Both flanks of a robot's shoulder are open trays that need a cover. Each has a flat milled rim shaped like a peanut: two rounds of 75 mm radius, 150 mm apart, with a waist 124 mm across. From the middle of the rim, four M4 threads lie 75 mm along it each way and 68 mm to each side.

Under one cover run a belt and a pulley 68 mm across, centred on one round, which stand up to 17.3 mm over the rim. Under the other lies a cable bundle, up to 17 mm over it. The cover may stand out 35 mm at most. People brush past it and operators wipe it down; it has to keep fingers off the belt and meet IP40. We need two for each arm, 1,200 a year.

The rim is the same on both flanks and symmetrical both ways, so I make the cover symmetrical too. One mould then serves both sides, and 1,200 mouldings a year pay for it. ABS takes knocks and needs no paint.

The cover is 23 mm high with a 2.5 mm wall, so 20.5 mm is free inside and the pulley keeps 3.2 mm. The top edge is rounded by 18 mm, which suits passing sleeves and stiffens the shell. The side wall has 2° of draft.

The four screws sit in wells open to the outer edge, on seats 3.5 mm thick. Short M4 screws then do, and their heads stay inside the outline. Full-height bosses would leave thick lumps that sink. The wall round each well blends into the shell with a radius of half the wall, so the corners do not crack.

The part in build123d (millimetres):

```python
"""Shoulder cover."""

import math
from collections import namedtuple
from functools import cache
from build123d import *

SIDES = (-1, 1)


def polar(radius, angle, centre=(0, 0)):
    return centre[0] + radius * math.cos(math.radians(angle)), centre[1] + radius * math.sin(math.radians(angle))


def both(size):
    return -size, size


def belt_centres(length, pitch, teeth):
    small, large = (z * pitch / math.pi for z in teeth)
    free = length - math.pi * (small + large) / 2
    return (free + math.sqrt(free ** 2 - 2 * (large - small) ** 2)) / 4


DRAFT = math.tan(math.radians(1))
COVER_WALL = 2.5
COVER_SEAT = 3.5
WELL = 5.5
WELL_COVE = 1
BOSS_FLARE = 4
Drive = namedtuple("Drive", "side flange pilot pcd screw screws shaft flat plate brake_d brake_h brake_pcd brake_screw boss boss_screw "
                            "pitch teeth belt rim pulley_screw")
LARGE = Drive(80, 10, 70, 90, 6, 4, 19, 1, 6, 86, 20, 78, (4, 20), 32, (5, 6), 5, 40, 12, 1.5, (5, 10))  # J1, J2
MEDIUM = Drive(60, 10, 50, 70, 5, 4, 14, 1, 6, 68, 18, 59, (4, 16), 26, (5, 6), 5, 32, 10, 1.5, (5, 10))  # J3
SMALL = Drive(40, 6, 30, 46, 4, 2, 8, 0.5, 4, 44, 16, 37, (3, 12), 17, (4, 4), 3, 30, 6, 1, (4, 4))  # J4 to J6
Motor = namedtuple("Motor", "drive length encoder grams")
MOTOR = {1000: Motor(LARGE, 125, 28, 2800), 750: Motor(LARGE, 112, 28, 2300), 400: Motor(MEDIUM, 99, 23, 1200), 100: Motor(SMALL, 64, 17, 400)}
WATTS = {1: 1000, 2: 750, 3: 400, 4: 100, 5: 100, 6: 100}
INPUT_TEETH = {1: 60, 2: 48, 3: 40, 4: 48, 5: 30, 6: 30}
BELT_LENGTH = {1: 580, 2: 520, 3: 515, 4: 222, 5: 339, 6: 339}
DRIVE = {j: MOTOR[watts].drive for j, watts in WATTS.items()}
CENTRES = {j: belt_centres(BELT_LENGTH[j], d.pitch, (d.teeth, INPUT_TEETH[j])) for j, d in DRIVE.items()}
CHEEK_R = 75
CHEEK_WAIST = 62
WAIST_R = 60
CHEEK_COVER_H = 23
CHEEK_SCREW = 68


def outline(circles, grow=0):
    if len(circles) == 1:
        return Wire.make_circle(circles[0][2] + grow).moved(Pos(*circles[0][:2]))
    circles = [(x, y, r + grow) for x, y, r in circles]
    pairs = list(zip(circles, circles[1:] + circles[:1]))
    normals = [math.degrees(math.atan2(b[1] - a[1], b[0] - a[0]) - math.acos((a[2] - b[2]) / math.dist(a[:2], b[:2]))) for a, b in pairs]
    edges = []
    for k, (a, b) in enumerate(pairs):
        start, end = normals[k - 1], normals[k]
        sweep = (end - start) % 360 if a[2] > 0 else -((start - end) % 360)
        edges.append(Edge.make_three_point_arc(*(polar(a[2], start + sweep * f, a) for f in (0, 0.5, 1))))
        edges.append(Edge.make_line(polar(a[2], end, a), polar(b[2], end, b)))
    return Wire(edges)


def slab(circles, *levels, plane=Plane.XY):
    """A solid through an outline at levels (height, how much the outline has grown there)."""
    return Solid.make_loft([plane.offset(height) * outline(circles, grow) for height, grow in levels], ruled=True)


def turned(profile, plane=Plane.XY):
    """A profile (r, z) or (r, z, fillet radius), revolved about the plane's normal."""
    face = Face(Wire.make_polygon([(p[0], 0, p[1]) for p in profile]))
    for r, z, radius in (p for p in profile if len(p) == 3):
        face = face.fillet_2d(radius, [face.vertices().sort_by_distance((r, 0, z))[0]])
    return plane * Solid.revolve(face, 360, Axis.Z)


def cut(*solids):
    add(list(solids), mode=Mode.SUBTRACT)


def notches(screws, z0, z1, grow=0, slope=2 * DRAFT, flare=2):
    """Screw wells (x, y, ways out) that are open to a cover's edge."""
    return [slab([(x, y, WELL), *((*polar(30, way, (x, y)), WELL + flare) for way in ways)], (z0, grow), (z1, grow + slope * (z1 - z0))) for x, y, *ways in screws]


def pin_holes(screws, height=COVER_SEAT):
    return [turned([(0, -1), (2.25, -1), (2.25 + DRAFT * (height + 2), height + 1), (0, height + 1)], Plane((x, y, 0))) for x, y, *_ in screws]


def crowned(circles, height, edge, wall=0):
    below = -1 if wall else 0
    solid = slab(circles, (below, -0.3 - wall - below * 2 * DRAFT), (height - wall, -0.3 - wall - 2 * DRAFT * (height - wall)))
    return solid.fillet(edge - wall, [e for e in solid.edges() if e.center().Z > height - wall - 0.01])


def blend(combined, parts, radius, above=-0.9):
    """Rounds the corners in which the parts of a solid meet, above that height."""
    solid = combined.solid()
    return solid.fillet(radius, [e for e in new_edges(*parts, combined=solid) if e.center().Z > above])


def less_wells(hull, screws, top=50):
    wells = [well.fillet(WELL_COVE, well.edges().group_by(Axis.Z)[0]) for well in notches(screws, COVER_SEAT, top)]
    return hull.cut(*wells, *pin_holes(screws))


def less_bosses(room, screws, wall, top=50):
    """A cover's room, less the wall round each screw well, which blends into the shell."""
    floor = room.bounding_box().min.Z + 0.1
    for boss in notches(screws, -2, top, wall - 0.2, flare=BOSS_FLARE):
        room = blend(room.cut(boss), (room, boss), wall / 2, floor)
    return room


def with_wells(hull, room, screws):
    return less_wells(hull, screws), less_bosses(room, screws, COVER_WALL)


def moulded(form, room):
    with BuildPart() as cover:
        add(form)
        cut(room)
    return cover.part


@cache
def shoulder_cover_forms():
    half = CENTRES[2] / 2
    shape = [(0, half, CHEEK_R), (-CHEEK_WAIST - WAIST_R, 0, -WAIST_R), (0, -half, CHEEK_R), (CHEEK_WAIST + WAIST_R, 0, -WAIST_R)]
    screws = [(s * CHEEK_SCREW, y, 90 - 90 * s) for s in SIDES for y in both(half)]
    return with_wells(crowned(shape, CHEEK_COVER_H, 18), crowned(shape, CHEEK_COVER_H, 18, COVER_WALL), screws)


result = moulded(*shoulder_cover_forms())
```
